One leg of a measuring bridge rides a granite guide on air pads; this part joins them. Datum: guide centre, middle of the part, track surface; x across, y along, z up, in mm.

1. Two 100 mm pads at y ±320 lift 1,060 N each. Their M12 × 1 setting screws need a wall from z 22 to 38. Their air fittings pass it at (0, ±290), and the M3 screws that keep them captive at (14, 320) and (−14, −320).
2. The leg, 282 × 250, stands at z 50: M8 at (±120, ±104), 6 mm pins at (120, −88) and (−120, 88), within 0.05. Its front and rear walls are open to z 114 between x ±98.
3. Four side-pad brackets hang from z 22: M8 at x ±111, y ±320 ±11, 4 mm pins at x ±101 and ±121, y ±320. Their air tubes pass the deck at (±112, ±265).
4. A belt clamp hangs from z 22 on two M5 at (−109, −365 ±10). The belt pulls it with 295 N along y, at x −131, z −50.
5. Cables rise into the leg near (110, 54), in a space 30 × 68.
6. It passes between lips 280 apart; ends within y ±392, top below z 125.
7. 150 a year.
8. Under it hang the striker for the end dampers, M6 at (−119, 0) and (−103, 0), the cable chain's hanger, M5 at (106, −72) and (126, −72), and the scale reader, M3 at (68, −365 ±16). On it stand two air manifolds, M4 at (±24, ±230), and four cover posts, M5 at (0, ±165) and (0, ±375).

The pads sit 195 mm beyond the leg's faces, so this is a beam bent upward at both ends. A flat deck 270 × 18 mm has a second moment of only 0.13 million mm⁴. Two ribs rising 70 mm above it bring that to about 3.3 million. They run right through the leg's openings, 4 mm below their top edge, so the stiffness is not broken where the moment is greatest. Beyond y ±250 they slope down to the deck.

Ribs, raised leg seat and deck in one piece suit sand casting in A356 at 150 a year. I give the walls 2° of draft and leave at least 3 mm of stock on the underside, the ends and the leg seat.

The deck clears each lip by 5 mm. Spot faces 2 mm deep leave exactly the 16 mm wall that the pad screws need. The leg stands on two milled strips. One slot passes the cables and four smaller ones the air tubes. Holes are drilled and reamed in a jig.

CAD program (CadQuery, mm):

```python
"""Foot."""

import cadquery as cq
from math import pi

PITCH = {5: 0.8}
CLEAR = {3: 3.4, 5: 5.5, 6: 6.6, 8: 9}
CAST_DRAFT = 2
CAST_FILLET = 4
DOWELS = {6: (20, 12), 4: (16, 8)}  # ISO 2338 m6: length, and how much of it is pressed in
DOWEL_PRESS = -0.01  # reamed holes in the piece that keeps the pin
PAD_GAP = 22
PAD_WALL = 16
PAD_FACE = PAD_GAP + PAD_WALL  # from the track to the face under the lock nut
PAD_PORT = 30  # from the middle to the air port
KEEPER_Y = 14
KEEPER_HOLE = 3.6
PAD_SEAT = 36
PAD_THREAD = 12
FITTING_HOLE = 9
SPOT = 2  # depth of the machined seats on the castings
BELTS = {5: (15, 1.17, 0.57)}  # by pitch: width, back and land from the pitch line
AXIS_RADIUS = 24 * 5 / (2 * pi)
BELT_BACK = AXIS_RADIUS + BELTS[5][1]
BRACKET_SCREWS = [(-10, 21), (10, 21)]
READER_SCREWS = (-16, 16)
PORT_PITCH = 12
Y_BELT_X = -150
Y_SCALE_X = 68
FOOT_HALF_W, FOOT_HALF_L, DECK_TOP, LEG_SEAT = 135, 390, PAD_FACE + SPOT, 50
FOOT_PAD_Y = 320
BRACKET_SCREW = (111, 11)
BRACKET_DOWEL_XS = (101, 121)
STRIKER_SCREW_XS = (-119, -103)
RIB_X, RIB_TOP, RIB_CREST, SEAT_X, FOOT_SLOT = 82, 110, 250, 95, (110, 54, 30, 68)
FOOT_READER_Y, Y_CLAMP_Y, FOOT_MANIFOLD_Y, FOOT_TUBE_HOLE, FOOT_TUBE_SLOT = -365, -365, 230, (112, 265), (54, 180)
FOOT_POSTS = (165, 375)
Y_CHAIN_SCREWS = [(106, -72), (126, -72)]
DRIVE_LEG_PORT = (120, 104)
LEG_DOWEL = 16  # beside two of a leg's screws
FAR = 3000


def both(half, middle=0):
    return middle - half, middle + half


def grid(firsts, seconds):
    return [(a, b) for a in firsts for b in seconds]


def corners(a, b):
    return grid(both(a), both(b))


def drill(d, depth, top, points):
    """Round cutters reaching down from the level `top`."""
    return cq.Workplane("XY", origin=(0, 0, top)).pushPoints(points).circle(d / 2).extrude(-depth)


def dowel_holes(d, level, points, way):
    """Blind holes for pressed dowels, with a drill point; `way` is 1 for up and -1 for down."""
    r, depth = (d + DOWEL_PRESS) / 2, DOWELS[d][1] + 1
    point = d - 0.2
    hole = (
        cq.Workplane("XZ")
        .polyline([(0, 0), (r, 0), (r, way * depth), (point / 2, way * depth), (0, way * (depth + 0.3 * point))])
        .close()
        .revolve(360, (0, 0), (0, 1))
        .val()
    )
    return (
        cq.Workplane("XY", origin=(0, 0, level))
        .pushPoints(points)
        .eachpoint(lambda loc: hole.moved(loc), True)
    )


FOOT_PADS = grid([0], both(FOOT_PAD_Y))
Y_CLAMP_BOLTS = [(Y_BELT_X + BELT_BACK + b, Y_CLAMP_Y - a) for a, b in BRACKET_SCREWS]
READER_HOLES = [(Y_SCALE_X, FOOT_READER_Y + a) for a in READER_SCREWS]

CAST_STOCK = 3
FOOT_POST_SPOTS = grid([0], [side * y for side in (-1, 1) for y in FOOT_POSTS])
BRACKET_BOLTS = [(x, y) for pad_y in both(FOOT_PAD_Y) for x, y in grid(both(BRACKET_SCREW[0]), both(BRACKET_SCREW[1], pad_y))]
BRACKET_DOWELS = grid([side * x for side in (-1, 1) for x in BRACKET_DOWEL_XS], both(FOOT_PAD_Y))
STRIKER_BOLTS = grid(STRIKER_SCREW_XS, [0])
DRIVE_LEG_DOWELS = [(side * DRIVE_LEG_PORT[0], side * (LEG_DOWEL - DRIVE_LEG_PORT[1])) for side in (-1, 1)]


def rib(root, crest, height):
    """A cast rib from a rectangle on the deck to a smaller one at its crest; each is (xs, ys)."""
    front, side = [
        cq.Workplane(plane)
        .polyline([(low[0], DECK_TOP), (low[1], DECK_TOP), (high[1], height), (high[0], height)])
        .close()
        .extrude(FAR, both=True)
        for plane, low, high in zip(("XZ", "YZ"), root, crest)
    ]
    return front.intersect(side)


def foot_casting():
    # the plate of the casting, with stock under it
    casting = (
        cq.Workplane("XY", origin=(0, 0, PAD_GAP - CAST_STOCK))
        .rect(2 * FOOT_HALF_W, 2 * (FOOT_HALF_L + CAST_STOCK + 1))
        .extrude(DECK_TOP - PAD_GAP + CAST_STOCK, taper=CAST_DRAFT)
    )
    casting = casting.union(rib((both(130), both(129)), (both(129.5), both(128.5)), LEG_SEAT + CAST_STOCK))
    for x in both(RIB_X):  # they run from pad to pad, right through the leg
        casting = casting.union(rib((both(8, x), both(FOOT_HALF_L - 8)), (both(5.5, x), both(RIB_CREST)), RIB_TOP))
    # every edge of the ribs and their roots, but not the rim of the deck
    ribs = cq.selectors.BoxSelector(
        (2 - FOOT_HALF_W, -FOOT_HALF_L, DECK_TOP - 1), (FOOT_HALF_W - 2, FOOT_HALF_L, FAR)
    )
    return casting.edges(ribs).fillet(CAST_FILLET - 1)


# Spot faces on the deck: diameter and places
FOOT_SEATS = [
    (PAD_SEAT, FOOT_PADS),
    (16, FOOT_POST_SPOTS),
    (16, BRACKET_BOLTS),
    (8.5, READER_HOLES),
    (12, Y_CLAMP_BOLTS),
]

foot = foot_casting().intersect(
    cq.Workplane("XY", origin=(0, 0, PAD_GAP)).rect(2 * FAR, 2 * FOOT_HALF_L).extrude(FAR)
)

# the leg stands on these two strips
foot = foot.cut(
    cq.Workplane("XY", origin=(0, 0, LEG_SEAT))
    .pushPoints(grid(both(SEAT_X + FAR / 2), [0]))
    .rect(FAR, 2 * 135)
    .extrude(FAR)
)

# the wide slot leads up into the leg; the four narrow ones pass air tubes through the deck outside it
foot = foot.cut(
    cq.Workplane("XY", origin=(*FOOT_SLOT[:2], PAD_GAP))
    .rect(*FOOT_SLOT[2:])
    .extrude(LEG_SEAT)
    .edges("|Z")
    .fillet(10)
)
foot = foot.cut(
    cq.Workplane("XY", origin=(0, 0, PAD_GAP))
    .pushPoints(corners(*FOOT_TUBE_SLOT))
    .slot2D(64, 14, 90)
    .extrude(LEG_SEAT)
)

for d, spots in FOOT_SEATS:
    foot = foot.cut(drill(d, SPOT, DECK_TOP, spots))

# The fine thread for each pad's screw, the hole that keys the pad by its air fitting, and the one for its keeper
foot = (
    foot.cut(drill(PAD_THREAD, PAD_WALL, PAD_FACE, FOOT_PADS))
    .cut(drill(FITTING_HOLE, PAD_WALL + SPOT, DECK_TOP, grid([0], both(FOOT_PAD_Y - PAD_PORT))))
    .cut(drill(KEEPER_HOLE, PAD_WALL, PAD_FACE, [(side * KEEPER_Y, side * FOOT_PAD_Y) for side in (-1, 1)]))
)

foot = (
    foot.cut(drill(CLEAR[8], PAD_WALL, PAD_FACE, BRACKET_BOLTS))
    .cut(drill(CLEAR[8], LEG_SEAT, LEG_SEAT, corners(*DRIVE_LEG_PORT)))
    .cut(dowel_holes(6, LEG_SEAT, DRIVE_LEG_DOWELS, -1))
    .cut(dowel_holes(4, PAD_GAP, BRACKET_DOWELS, 1))
    .cut(drill(CLEAR[6], LEG_SEAT, LEG_SEAT, STRIKER_BOLTS))
    .cut(drill(CLEAR[3], PAD_WALL, PAD_FACE, READER_HOLES))
    .cut(drill(5, PAD_WALL, PAD_FACE, FOOT_POST_SPOTS))
    .cut(drill(4, DECK_TOP, DECK_TOP, corners(PORT_PITCH * (3 + 1) / 2, FOOT_MANIFOLD_Y)))
    .cut(drill(CLEAR[8], DECK_TOP, DECK_TOP, corners(*FOOT_TUBE_HOLE)))
    .cut(drill(CLEAR[5], PAD_WALL, PAD_FACE, Y_CLAMP_BOLTS))
)

# Blind threads from below; the pilot runs three pitches deeper
for d, depth in ((5, 12), (5 - PITCH[5], 12 + 3 * PITCH[5])):
    foot = foot.cut(drill(d, depth, PAD_GAP + depth, Y_CHAIN_SCREWS))

result = foot
```
